A toy drone's battery slides into its tail and is changed by children. This is the lower part of the pack; a lid is welded on, 11.55 mm above the datum. Datum: the middle of the bay's floor at its mouth.

- Bay: 33.5 mm wide, 13.75 mm high, 59.5 mm deep. Every side draws in by 0.57 mm toward the far end. Both lower corners are cut by 3.2 mm at 45°.
- The floor has a slot, 11 mm wide, whose rear edge is 3.3 mm in. The pack must lock there, and come free with a thumb push under 5 N. Farther in, the floor has a cooling window, 29.2 mm wide, from 16 to 57 mm in.
- Contents: a soft cell, 25 x 40 x 8 mm, and a board, 29 x 16 x 0.8 mm, at the far end with its underside 4.35 mm up. The cell lies between two foam pads, 20 mm square, with its underside 2.9 mm up. The lower pad's rear edge is 15.5 mm in.
- Just outside the mouth, a rib under the lid comes down to 3.65 mm above the datum.
- The board's power socket, 7 mm right of centre, meets four pins at 2.54 mm pitch. Its Micro-USB socket is 7 mm left.
- Plugging in must never press on the cell. Charging makes heat.
- 300,000 a year.

A soft cell must not be squeezed, so the tray takes every push itself. It is moulded in ABS, which welds well to a lid of the same plastic, with 0.95 mm walls that follow the bay at 0.2 mm of play.

A bulkhead between board and cell stops both. Short ribs carry the board, and slots in the floor let out heat, in flight through the bay's window. The pack is charged outside the bay, as its Micro-USB socket sits at the far end. The lower foam pad covers four of the fifteen slots and parts of eight more. The openings for the two sockets are notches that run up to the rim. The mould's core can then come straight down, and no slide is needed.

The latch is a tongue of the floor, 10 mm wide and 1.3 mm thick, freed by two slits. Its barb stands 0.9 mm below the tray and drops that far into the bay's slot when the pack lies on the bay's floor. The tongue runs on outside as a thumb tab. A push 19 mm from the root must lift the barb, 11.5 mm out, by 0.9 mm. That takes about 3.8 N and bends the root to 3.8 x 19 / 2.8 = 26 MPa, two thirds of ABS's yield. The tongue then rises 1.3 mm under the cell's end and clears it by 0.4 mm. The lid's rib stops the tab after 2.5 mm, with 0.2 mm still left.

The model, in CadQuery:

```python
"""Battery case. An open tray. A bulkhead parts the cell from the board and stops both.

The brief's datum lies at (0, 52, 6.25). +x points to the left, +y out of the bay and +z up.
"""

import math
import cadquery as cq

THIN = 0.95
DRAFT = 0.6
SHUT_OFF = 3
PLAY = 0.2  # across a slot or pocket that holds a board or a bought part
STEP_Y = -7.5
TAIL_Y = 52
BOARD_THICK = 0.8
BAY_HALF = 16.75
BAY_ZS = (6.25, 20)
BAY_KEY = 3.2
BAY_DRAFT = 0.55
BAY_PLAY = 0.2
PACK_SEAM_Z = 17.8
PACK_END_Y = 53
TAB_END_Y = 58
TAB_THICK = 1.8
LATCH_ROOT_Y = 37
LATCH_Y = 48.5
LATCH_WIDE = 10
LATCH_THICK = 1.3
LATCH_SLIT = 1.1
LATCH_BARB = 0.7
SLOT, SLOT_XS, SLOT_YS, CHARGER_SLOT_Y = (2.4, 10), (-10, -6, -2, 2, 6, 10), (17.5, 29.5, 41.5), 4
PACK_BOARD = (29, 16)
PACK_BOARD_Z = 10.6
LEDGE_X = 13.4
USB_WINDOW = (8.2, 3.1)
LEAD_NOTCH = (-10.8, -0.4, 14.6)
PLUG_X = -7
USB_X = 7
PINS = 4
PIN_PITCH = 2.54
CASE_FRONT_Y = STEP_Y + BAY_PLAY
PACK_BOARD_Y = CASE_FRONT_Y + THIN + 0.15


def tan(degrees):
    return math.tan(math.radians(degrees))


def drawn_in(corners, inset):
    """The corners of an anticlockwise outline, drawn in by inset."""
    points = [cq.Vector(*c) for c in corners]
    drawn = []
    for before, point, after in zip(points[-1:] + points[:-1], points, points[1:] + points[:1]):
        come, go = (point - before).normalized(), (after - point).normalized()
        inward = cq.Vector(0, 0, 1).cross(come + go)
        drawn.append(point + inward * (inset / (1 + come.dot(go))))
    return drawn


def across(corners, half_wide=60):
    """A side profile in y and z, extruded along x."""
    return cq.Workplane("YZ").polyline(corners).close().extrude(half_wide, both=True)


def bay(inset, y0, y1):
    """The battery bay between y0 and y1, drawn in by inset. It narrows toward the nose. Its two cut corners stop a pack that is upside down at the mouth."""
    low, high = BAY_ZS

    def half_at(z):
        return BAY_HALF - abs(z - PACK_SEAM_Z) * tan(DRAFT)

    left = [(half_at(low) - BAY_KEY, low), (half_at(low + BAY_KEY), low + BAY_KEY), (BAY_HALF, PACK_SEAM_Z), (half_at(high), high)]
    section = left + [(-x, z) for x, z in reversed(left)]
    return (
        cq.Workplane("XZ", origin=(0, y1, 0))
        .polyline(drawn_in(section, inset + (TAIL_Y - y1) * tan(BAY_DRAFT)))
        .close()
        .workplane(offset=y1 - y0)
        .polyline(drawn_in(section, inset + (TAIL_Y - y0) * tan(BAY_DRAFT)))
        .close()
        .loft(ruled=True)
    )


def pack_form(wall):
    """The pack's outside, or with a wall the room in it. Its ends are drafted away from the seam."""
    nose = [(CASE_FRONT_Y + abs(z - PACK_SEAM_Z) * tan(DRAFT), z) for z in (25, PACK_SEAM_Z, 0)]
    tail = [(PACK_END_Y - abs(z - PACK_SEAM_Z) * tan(DRAFT), z) for z in (0, PACK_SEAM_Z, 25)]
    return bay(BAY_PLAY + wall, STEP_Y - 1, PACK_END_Y + 1).intersect(across(drawn_in(nose + tail, wall)))


def pack_floor(y):
    """The height of the pack's underside."""
    return BAY_ZS[0] + BAY_PLAY + (TAIL_Y - y) * tan(BAY_DRAFT)


def under(y, depth):
    return (y, pack_floor(y) - depth)


def notch(x0, x1, z0, z1, y0, y1):
    """A gap from z0 up to z1 in a cross wall of the pack. Its sides lean so that the moulds shut on them."""
    lean = (z1 - z0) * tan(SHUT_OFF)
    return (
        cq.Workplane("XZ", origin=(0, y1, 0))
        .polyline([(x0, z0), (x1, z0), (x1 + lean, z1), (x0 - lean, z1)])
        .close()
        .extrude(y1 - y0)
    )


def rib(wide, thick, x, y, top):
    """A rib on the floor, centred on x and y. It is drafted from its top."""
    height = top - BAY_ZS[0]
    spread = 2 * height * tan(DRAFT)
    return (
        cq.Workplane("XY", origin=(x, y, top))
        .rect(wide, thick)
        .workplane(offset=-height)
        .rect(wide + spread, thick + spread)
        .loft(ruled=True)
    )


half, bulkhead = LATCH_WIDE / 2, PACK_BOARD_Y + PACK_BOARD[1] + PLAY
barb = [under(LATCH_Y - 3, -0.1), under(LATCH_Y - 0.6, BAY_PLAY + LATCH_BARB), under(LATCH_Y, BAY_PLAY + LATCH_BARB), under(LATCH_Y + 0.02, -0.1)]
tongue = [under(LATCH_ROOT_Y - 2, 0), under(PACK_END_Y, 0), under(PACK_END_Y + 1, TAB_THICK - THIN), under(TAB_END_Y - 0.5, TAB_THICK - THIN),
          under(TAB_END_Y, 0), under(TAB_END_Y, -THIN), under(LATCH_Y + 2, -THIN), under(LATCH_Y, -LATCH_THICK), under(LATCH_ROOT_Y - 0.5, -LATCH_THICK), under(LATCH_ROOT_Y - 2, -THIN)]

ribs = rib(2 * BAY_HALF, THIN, 0, bulkhead + THIN / 2, PACK_SEAM_Z)
ribs = ribs.cut(notch(*LEAD_NOTCH, PACK_SEAM_Z + 1, bulkhead - 1, bulkhead + 2))
ledge_wide, ledge_x = BAY_HALF - LEDGE_X + 1, (BAY_HALF + LEDGE_X - 1) / 2
for y in (PACK_BOARD_Y + 2, bulkhead - 2.5):
    for x in (-ledge_x, ledge_x):
        ribs = ribs.union(rib(ledge_wide, THIN, x, y, PACK_BOARD_Z))  # the board lies on these

above_seam = cq.Workplane("XY", origin=(0, 0, PACK_SEAM_Z)).box(80, 160, 10, centered=(True, True, False))
case = pack_form(0).cut(above_seam).cut(pack_form(THIN))
case = case.union(ribs.intersect(pack_form(THIN / 2)))

# Windows for the power socket, the charge socket and the latch's tab
socket, usb, tab = (PINS * PIN_PITCH + PLAY) / 2, USB_WINDOW[0] / 2, half + LATCH_SLIT
nose, tail = (CASE_FRONT_Y, CASE_FRONT_Y + THIN), (PACK_END_Y - THIN, PACK_END_Y)
socket_sill = PACK_BOARD_Z + BOARD_THICK - 0.3
for x, half_wide, sill, (y0, y1) in (
    (PLUG_X, socket, socket_sill, nose),
    (USB_X, usb, socket_sill, nose),
    (0, tab, pack_floor(TAIL_Y) - 1, tail),
):
    case = case.cut(notch(x - half_wide, x + half_wide, sill, PACK_SEAM_Z + 1, y0 - 0.5, y1 + 0.5))

# Slits beside the latch
slit_x, slit_long = half + LATCH_SLIT / 2, PACK_END_Y + 1 - LATCH_ROOT_Y
slits = (
    cq.Workplane("XY", origin=(0, 0, 4))
    .pushPoints([(x, LATCH_ROOT_Y + slit_long / 2) for x in (-slit_x, slit_x)])
    .rect(LATCH_SLIT, slit_long)
    .extrude(5)
    .edges("|Z")
    .fillet(0.5)
)

# Vent slots: rows along the cell, and a short one at the charger
places = [*[(x, y) for x in SLOT_XS for y in SLOT_YS[:2]], *[(x, CHARGER_SLOT_Y) for x in SLOT_XS if x > 0]]
vents = (
    cq.Workplane("XY", origin=(0, 0, 4))
    .pushPoints(places)
    .rect(*SLOT)
    .extrude(5)
    .edges("|Z")
    .fillet(1)
)
case = case.cut(slits).cut(vents)

# The latch: a tongue of the floor, with a barb under it and a thumb tab outside
case = case.union(across(tongue, half)).union(across(barb, half - 1))

result = case
```
